One lifting point of a transfer cart is a steel plate, 16 mm thick, 80 high and 125 long, that slides out 80 mm through a window in the cart's side; this part houses and supports it. Measured down from the deck's underside, the plate's foot runs at 192 mm and the window's foot lies at 195. The housing butts on the inner face of a side band and has a separate 8 mm back; a drive unit starts 130 mm behind that face, or 128 when its wheel hangs, and a cross beam, 100 deep, 50 mm beside the window's middle. An 8 mm guide, welded in 21 mm from the inside of the wall away from that beam, keeps the plate beside that wall. When two of four points carry the 2.9 t cart, the plate's tail presses down with 12.8 kN, 35 mm behind the band. An M10 stop screw engages the plate 20 mm behind the band and 14 above its foot. Yearly need: 100.

A tube standing on edge gives floor, sides and a top to weld to the deck in one piece. I saw it from S355 hollow section, 80 wide, 200 high, with an 8 mm wall. Its inside floor then lies 192 mm below the deck, where the plate's foot must run.

The width follows from the cross beam: 40 mm each side of the window's middle leaves 10 to the beam, where a 120 mm section would run into it. No torch gets down that gap, 100 mm deep, so the tube is welded to deck and band along its other wall, and to the deck across its back. The plate runs on that side: a seam of 4 mm throat, 115 long, takes the 12.8 kN at 28 N/mm². The length is 115 mm; with the 8 mm back it leaves 7 mm to the drive, and 5 when the wheel hangs.

The lifting plate runs close beside one wall, so its tail presses on the floor near a supported edge instead of in mid-span. That wall also has the only machined feature, an M10 thread for the stop screw, 20 mm from the mouth and 22 above the underside.

The model, in CadQuery:

```python
"""Narrow pocket. Its origin is the tube's middle: the deck lies on z = 100, the side band on y = 57.5."""

import cadquery as cq

T8 = 7.94
HEIGHT = 450
DECK_Z = HEIGHT - T8
POCKET_H = 200
POCKET_L = 115
POCKET_WALL = 8
POCKET_R = 12
NARROW_POCKET = 80
POCKET_Z = DECK_Z - POCKET_H / 2
POCKET_FLOOR = DECK_Z - POCKET_H + POCKET_WALL
EYE_X = 95
EYE_SLOT_UP = 14


def hollow_section(width, height, length, wall, radius):
    """A rectangular hollow section, EN 10210."""
    bore = (
        cq.Workplane("XY")
        .box(width - 2 * wall, length, height - 2 * wall)
        .edges("|Y")
        .fillet(radius - wall)
    )
    return cq.Workplane("XY").box(width, length, height).edges("|Y").fillet(radius).cut(bore)


EYE_SCREW = (EYE_X - POCKET_L / 2, POCKET_FLOOR + EYE_SLOT_UP - POCKET_Z)
width = NARROW_POCKET
length = POCKET_L

tube = hollow_section(width, POCKET_H, length, POCKET_WALL, POCKET_R)
eye = cq.Workplane("YZ").pushPoints([EYE_SCREW]).circle(10 / 2).extrude(width)

result = tube.cut(eye)
```
